- Fixed core of a drone's outrunner motor: carries the windings outside and the shaft's bearings inside. Heights are from its foot.
- Below: a mount with a 46.9 mm pilot, 3.04 mm high, whose last 0.04 mm presses on the lower bearing. M6 screws come up at x ±14.2, y ±34.2 and enter 11 mm.
- Inside: two bearings, 47 mm across and 12 high, with a 15 mm spacer between them, from 3 to 42 mm. The rotor pulls them upward with up to 610 N.
- Outside: a wound stator, 88 mm bore with a flat 42.6 mm off the axis, from 10 to 35 mm. Its coils hang to 6 mm, outside a radius of 52 mm.
- Above: the rotor's roof turns at 45 mm.
- Torque up to 43 N m. The windings' heat must leave through this part.
- Weight matters. 400 a year.

The stator must run true to the shaft, so one turned piece carries both. Aluminium 6061 leads the heat down to the mount.

Both bearings share one straight bore, finished in a single pass and 0.01 mm tight. Warmed by 0.01 / (47 x 0.0000116) = 18 °C, the aluminium outgrows the steel rings by that much, so the outer rings also go in with retaining compound for 175 °C. A lip 2 mm thick, narrowed to 41 mm, closes it at the top. It takes the rotor's pull, which gives only 610 / (π x 47 x 2) = 2 MPa of shear. The mount's pressure on the bearings loads it more, and is to be checked on a first part. The lip ends at 44 mm, 1 mm under the rotor.

The stator is bonded on an 87.9 mm seat above a 92 mm flange that clears the coils. Torque puts 43 / 0.044 = 980 N on 6,900 mm2 of bond, or 0.14 MPa. A flat at 42.5 mm keys it should the bond fail.

Twelve pockets, 11 mm wide and 16 mm deep, lighten the ring between bearings and stator. They leave about 4 mm of wall outside and 5.5 mm inside. They stop 4 mm above the drilled ends of the M6 holes.

The model, in CadQuery:

```python
"""Stator hub. Its foot lies at z = 34."""

import math
import cadquery as cq

PITCH = {3: 0.5, 4: 0.7, 5: 0.8, 6: 1.0, 8: 1.25}
SADDLE_TOP = 34
FOOT_CIRCLE, FOOT_THREAD = 74, 13
FOOT_SCREWS = [(sx * FOOT_CIRCLE / 2 * math.sin(math.radians(22.5)), sy * FOOT_CIRCLE / 2 * math.cos(math.radians(22.5)))
               for sx in (-1, 1) for sy in (-1, 1)]
BEARING_D = 47
BEARING_W = 12
SPACER_L = 15
BEARING_Z = 37
UPPER_BEARING_Z = BEARING_Z + BEARING_W + SPACER_L
HUB_D, HUB_FLANGE_D, HUB_FLAT, HUB_TOP, HUB_LIP_D, HUB_BOSS_D, HUB_BOSS = 88, 92, 42.5, 70, 41, 55, 78
HUB_POCKET_D, HUB_POCKET_AT, HUB_POCKET_DEPTH = 11, 34.5, 16
STATOR_Z = 44
HUB_PRESS = 0.01
BOND_PLAY = 0.1


def tapped(d, depth, spots, z):
    """Blind threads, drilled three pitches deeper."""
    plane = cq.Workplane("XY", origin=(0, 0, z)).pushPoints(spots)
    thread = plane.circle(d / 2).extrude(depth, combine=False)
    drill = plane.circle((d - PITCH[d]) / 2).extrude(depth + 3 * PITCH[d], combine=False)
    return thread.union(drill)


r, outer, seat = (BEARING_D - HUB_PRESS) / 2, (HUB_D - BOND_PLAY) / 2, UPPER_BEARING_Z + BEARING_W
hub = (
    cq.Workplane("XZ")
    .polyline([(r + 0.6, SADDLE_TOP), (HUB_FLANGE_D / 2, SADDLE_TOP), (HUB_FLANGE_D / 2, STATOR_Z), (outer, STATOR_Z),
               (outer, HUB_TOP - 1), (outer - 1, HUB_TOP), (HUB_BOSS_D / 2, HUB_TOP), (HUB_BOSS_D / 2, HUB_BOSS), (HUB_LIP_D / 2, HUB_BOSS),
               (HUB_LIP_D / 2, seat), (r, seat), (r, SADDLE_TOP + 0.6)])
    .close()
    .revolve(360, (0, 0, 0), (0, 1, 0))
)
flat = (
    cq.Workplane("XY", origin=(HUB_FLAT, -HUB_D, STATOR_Z))
    .box(HUB_D - HUB_FLAT, 2 * HUB_D, HUB_TOP - STATOR_Z, centered=False)
)  # keys the stator
pockets = (
    cq.Workplane("XY", origin=(0, 0, HUB_TOP))
    .polarArray(HUB_POCKET_AT, 15, 360, 12)
    .circle(HUB_POCKET_D / 2)
    .extrude(-HUB_POCKET_DEPTH)
)

result = hub.cut(flat).cut(pockets).cut(tapped(6, FOOT_THREAD, FOOT_SCREWS, SADDLE_TOP))
```
